This part carries a drone's motor on the end of a 22 mm arm tube and houses the speed controller; sizes run from the point where tube axis and rotor axis cross. The tube ends 28 mm short of the rotor axis and has a 3.3 mm rivet hole on top, 44 mm from that axis, which sets the rotor's lean; two 3 mm supply wires and a 1.6 mm signal wire come out of its end to the controller; four rubber mounts of 5 mm bore sit 2 mm above the datum on a 27.5 mm radius, at 45° to the tube, each squeezed to 4 mm under the head of an M3 screw that runs on into a cover below. The controller, a 52 mm disc 1.6 mm thick, cut flat 24.5 mm from the rotor axis on the tube's side and notched to a 3.8 mm radius about each mount's axis, has its underside level with the cover's joint at 8 mm below, and a motor plug of 19 x 11.5 x 5.2 mm lies along the tube, centred 1.8 mm below; thrust is 25 N, torque 0.7 N m, and 40,000 are needed yearly.

Motor above, electronics below: the body is therefore an open ring, 58 mm across with 2 mm walls, so the plug can be mated from underneath before the controller closes it.

It is moulded in PA6-GF30 and parted through the tube's axis, with drafted walls both ways and one core for the socket. The socket is 42 mm deep, giving about 2,900 mm² of bond; thrust puts only 25 N x 70 mm = 1.75 N m on its mouth. One rivet through a raised pad clocks the pod to the hole in the tube.

Four 7 mm posts carry the mounts. Their spigots end 4 mm above the seat, so the screw heads stop there and cannot crush the rubber. The holes are 3.4 mm, and the screws pass freely to clamp the cover. Three ribs press the controller down at its edge, and two fingers 11.55 mm apart hold the plug for staking.

The model, in CadQuery:

```python
"""Pod."""

import math
import cadquery as cq

DRAFT = 1
DEEP_DRAFT = 0.6
WIDE_CLEAR_3 = 3.4
LEAD_IN = 0.3
RIVET_HOLE, RIVET_PAD, RIVET_SEAT = 3.3, 7.5, 13.2
TUBE_D = 22
SOCKET_D = 25.6
GLUE_GAP = 0.05
WIRE_HOLE = 13
POD_R, POD_WALL, POD_LO, POD_HI, POD_FLAT, POD_MOUTH, POD_FLOOR, POD_RIVET = 29, 2, -8, 2, -24.5, -70, -28, -44
POST_R, POST_D, SPIGOT_D, SPIGOT_TOP, RIB_T, RIB_R, RIB_PITCH = 27.5, 7, 5.1, 6, 1.6, 24, 111
ESC_T = 1.6
MR30 = (19, 11.5, 5.2)
FINGER_X, FINGER_Z = 5.5, (-3.8, 0.6)  # that plug is staked with silicone between two fingers of the pod


def lean(height, angle=DRAFT):
    return abs(height) * math.tan(math.radians(angle))


def cone(radius, end, angle=DRAFT):
    """A round prism from z = 0 to z = end, which narrows by the draft angle."""
    solid = cq.Solid.makeCone(radius, radius - lean(end, angle), abs(end), dir=cq.Vector(0, 0, math.copysign(1, end)))
    return cq.Workplane(obj=solid)


def post_places():
    return cq.Workplane("XY").polarArray(POST_R, 45, 360, 4)


def socket_bore(floor, mouth):
    """The seat, about x, in which an arm tube is bonded: drafted, with a lead-in, and with the wire hole in its floor."""
    way, r = math.copysign(1, mouth - floor), TUBE_D / 2 + GLUE_GAP
    wide = r + lean(mouth - floor, DEEP_DRAFT)
    behind = floor - 6 * way
    return (
        cq.Workplane("XY")
        .polyline([
            (behind, 0),
            (behind, WIRE_HOLE / 2 - 0.2),
            (floor, WIRE_HOLE / 2),
            (floor, r),
            (mouth - LEAD_IN * way, wide),
            (mouth, wide + LEAD_IN),
            (mouth, 0),
        ])
        .close()
        .revolve(360, (0, 0, 0), (1, 0, 0))
    )


def pod_cavity(radius, flat):
    """The round inside of the pod, flattened toward the arm, which widens to both of its ends."""
    beyond = flat - radius
    arm_side = (
        cq.Workplane("XZ")
        .polyline([
            (flat, 0),
            (flat - lean(POD_LO), POD_LO),
            (beyond, POD_LO),
            (beyond, POD_HI),
            (flat - lean(POD_HI), POD_HI),
        ])
        .close()
        .extrude(2 * radius, both=True)
    )
    return cone(radius, POD_LO, -DRAFT).union(cone(radius, POD_HI, -DRAFT)).cut(arm_side)


def board_ribs():
    """Three ribs in the pod and three in its cover hold the speed controller between them."""
    return (
        cq.Workplane("XY")
        .polarArray(RIB_R, -RIB_PITCH, 2 * RIB_PITCH, 3)
        .rect(POD_R - RIB_R - 1, RIB_T, centered=(False, True))
    )


end = POD_FLAT - 1
pod = cone(POD_R, POD_HI).union(cone(POD_R, POD_LO))
pod = pod.cut(pod_cavity(POD_R - POD_WALL, POD_FLAT - 0.5))

socket = cq.Workplane("YZ", origin=(POD_MOUTH, 0, 0)).circle(SOCKET_D / 2).extrude(end - POD_MOUTH)
socket = socket.cut(
    cq.Workplane("XZ")
    .polyline([
        (end, 0),
        (end - 0.5, -SOCKET_D / 2),
        (end + 1, -SOCKET_D / 2),
        (end + 1, SOCKET_D / 2),
        (end - 0.5, SOCKET_D / 2),
    ])
    .close()
    .extrude(SOCKET_D, both=True)
)
pod = pod.union(socket)

post = (
    cone(POST_D / 2, POD_HI)
    .union(cone(POST_D / 2, POD_LO))
    .union(cone(SPIGOT_D / 2, SPIGOT_TOP, DEEP_DRAFT))  # limits the damper's squeeze
)
pod = pod.union(post_places().eachpoint(lambda loc: post.val().moved(loc)))
pod = pod.union(board_ribs().extrude(POD_LO + ESC_T, taper=DRAFT))

finger_root, finger_tip = POD_R - POD_WALL + 0.25, (MR30[1] + GLUE_GAP) / 2
finger_y = (finger_root + finger_tip) / 2
for z in FINGER_Z:
    fingers = (
        cq.Workplane("XY")
        .pushPoints([(FINGER_X, -finger_y), (FINGER_X, finger_y)])
        .rect(RIB_T, finger_root - finger_tip)
        .extrude(z, taper=DRAFT)
    )
    pod = pod.union(fingers)
pod = (
    pod.edges("|X")
    .filter(
        lambda e: abs(e.Center().z - FINGER_Z[0]) < 0.01
        and abs(e.Center().y) < MR30[1]
        and abs(e.Center().x - FINGER_X) < RIB_T
    )
    .chamfer(2 * LEAD_IN)
)

rivet_pad = cq.Solid.makeCone(RIVET_PAD / 2 + 0.4, RIVET_PAD / 2, RIVET_SEAT, pnt=cq.Vector(POD_RIVET, 0, 0))
pod = pod.union(cq.Workplane(obj=rivet_pad))
pod = pod.cut(cq.Workplane("XY", origin=(POD_RIVET, 0, 0)).circle(RIVET_HOLE / 2).extrude(RIVET_SEAT))
pod = pod.cut(socket_bore(POD_FLOOR, POD_MOUTH))

# the screws pass freely, and form their thread in the cover
pod = pod.cut(post_places().circle(WIDE_CLEAR_3 / 2).extrude(RIVET_SEAT, both=True))

result = pod
```
